An infeed track must keep its distance from the palletizing cell it feeds. One bracket on each side ties a track leg to the cell's floor rail. Both are aluminium profile with slots for M8 T-nuts.

Take the floor rail's front face as datum. Its slot runs level, 79.5 mm above the floor. The leg's outer side face stands square to that face, and at this height its slot's centre is 103.7 mm in front of the datum. The leg's slot leans 2.5° from upright. The space outside the leg is free.

The track is levelled on its own feet first, so the bracket must accept whatever height and sideways position result. A stopping carton and people leaning on the track load each bracket with 200 N toward or away from the cell. Hands come near it. 80 a year.

Two faces square to each other call for an angle. Stock 6061 angle of 120 × 60 × 6 mm, sawn 40 mm long, needs no bending or welding. The long leg lies along the track leg and the short one on the floor rail.

Each leg has one 9 mm hole for M8. In the long leg it sits 103.7 mm from the rail's face, with 12 mm of metal beyond. No long holes are needed: the rail's slot allows for sideways error and the leg's slot for height. With a single screw in each, the 2.5° lean doesn't matter.

The short leg's screw is 40 mm from the corner. A pull of 200 N bends that leg with 200 × 37 = 7,400 N mm; across the screw's hole, (40 − 9) × 6² / 6 = 186 mm³ gives 40 MPa. The piece is small enough to tumble, which takes off the sharp edges, and is left as bare aluminium.

The model, in OpenSCAD:

```openscad
// Tie bracket.

$fn = 96;

BASE_X = -5;
PROFILE = 45;
FLOOR_RAIL_Z = 57;
TRACK_X = -75;
TRACK_Z = 678;
TRACK_FALL = 2.5;
SHORT_LEG_X = -75;
TIE = [120, 60, 6, 40];    // long side, short side, thickness, width
CLEAR = 9;                 // M8
eps = 0.3;                 // the tool starts above the face

FLOOR_RAIL_FACE = BASE_X - PROFILE;
TIE_Z = FLOOR_RAIL_Z + PROFILE / 2;
TIE_REACH = FLOOR_RAIL_FACE - TRACK_X
    - (SHORT_LEG_X + PROFILE / 2) / cos(TRACK_FALL)
    + (TRACK_Z - TIE_Z) * tan(TRACK_FALL);

module tie_section() {
    long = TIE[0];
    short = TIE[1];
    t = TIE[2];
    polygon([[0, 0], [long, 0], [long, t], [t, t], [t, short], [0, short]]);
}

module hole() {
    translate([0, 0, -eps])
        cylinder(d = CLEAR, h = TIE[2] + 2 * eps);
}

module tie_holes() {
    translate([round(TIE_REACH * 10) / 10, 0, 0])
        rotate([-90, 0, 0])
            hole();
    translate([0, TIE[1] - 20, 0])
        rotate([0, 90, 0])
            hole();
}

module tie() {
    difference() {
        linear_extrude(height = TIE[3], center = true)
            tie_section();
        tie_holes();
    }
}

tie();
```
